A robot's hand rolls about its own length on a hollow spindle. A small gearmotor beside it drives the spindle through one pair of spur gears; this is the large one.

- Pinion: brass, 18 teeth, module 0.6, 20 degree pressure angle. The ratio is 46:18, and the shafts are 19.32 mm apart.
- Axial places count from the motor's face. The pinion's teeth run from 1.5 to 8.5 mm. A fixed bearing sleeve begins at 14 mm.
- The spindle is 19.9 mm in diameter, with a flat 9.5 mm from its axis, from 7.5 to 14.5 mm.
- Torque at the spindle: 0.5 Nm, briefly 1 Nm, both ways, over 300 degrees of travel.
- It must come off the spindle for repair.
- Little grease, no seals, inside a closed hand. Sixty a year.

At 1 Nm the teeth carry 1 / 0.0138 = 72 N. With a 6 mm face that is about 72 / (6 x 0.6 x 0.4) = 50 MPa at the root, which 7075-T6 takes easily. Hard anodising gives the teeth a wearing surface against brass, with little grease.

A set screw through the toothed part would cut into the teeth. So a 26 mm hub follows them, whose 3 mm wall takes an M3 set screw that lands on the spindle's flat. The hub is just smaller than the tooth roots, so the hob runs clear over it.

Teeth start 2 mm from the motor's face and stay inside the pinion's width. The whole gear is 11.9 mm long and ends 0.1 mm before the sleeve, so it also limits the spindle's end play. I turn the blank, hob 46 teeth, tap, plug the thread so that the hard coat doesn't close it, then anodise.

The model, in CadQuery:

```python
"""Roll gear. Its teeth start at z = 0, which lies 2 mm from the motor's face; the hub points along +z, toward the sleeve."""

import math
import cadquery as cq

LEAD = 0.3
PRESSURE_ANGLE = 20
BACKLASH = 0.08
ROLL_MODULE = 0.6
ROLL_TEETH = (18, 46)
ROLL_GEAR = (6, 26, 11.9)
SPINDLE_D = 20


def sin(angle):
    return math.sin(math.radians(angle))


def cos(angle):
    return math.cos(math.radians(angle))


def polar(r, angle):
    return r * cos(angle), r * sin(angle)


def bored(d, z0, z1):
    r = d / 2
    points = [(0, z0), (r + LEAD, z0), (r, z0 + LEAD), (r, z1 - LEAD), (r + LEAD, z1), (0, z1)]
    return cq.Workplane("XZ").polyline(points).close().revolve(360, (0, 0), (0, 1))


def pitch_r(teeth, module):
    return teeth * module / 2


def involute(teeth, module):
    """A gear's outline, with a tooth on +x."""
    r = pitch_r(teeth, module)
    base, root, tip = r * cos(PRESSURE_ANGLE), r - 1.25 * module, r + module
    roll = lambda q: math.degrees(math.sqrt((q / base) ** 2 - 1) - math.acos(base / q))
    half = lambda q: 90 / teeth - math.degrees(BACKLASH * module / 2 / r) + roll(r) - roll(max(q, base))
    outline = cq.Workplane("XY")
    for k in range(teeth):
        middle = k * 360 / teeth
        rising = [polar(q, middle - half(q)) for q in (root, r, tip)]
        falling = [polar(q, middle + half(q)) for q in (tip, r, root)]
        outline = outline.lineTo(*rising[0]) if k else outline.moveTo(*rising[0])
        outline = outline.threePointArc(*rising[1:]).lineTo(*falling[0]).threePointArc(*falling[1:])
    return outline.close()


teeth = ROLL_TEETH[1]
sizes = ROLL_GEAR
bore = SPINDLE_D
screw = 3
module = ROLL_MODULE

face, hub_d, length = sizes
hub = cq.Workplane("XY").workplane(offset=face).circle(hub_d / 2).extrude(length - face)
screw_hole = cq.Workplane("YZ").center(0, (face + length) / 2).circle(screw / 2).extrude(hub_d)

result = (
    involute(teeth, module)
    .extrude(face)
    .union(hub)
    .cut(screw_hole)
    .cut(bored(bore, 0, length))
)
```
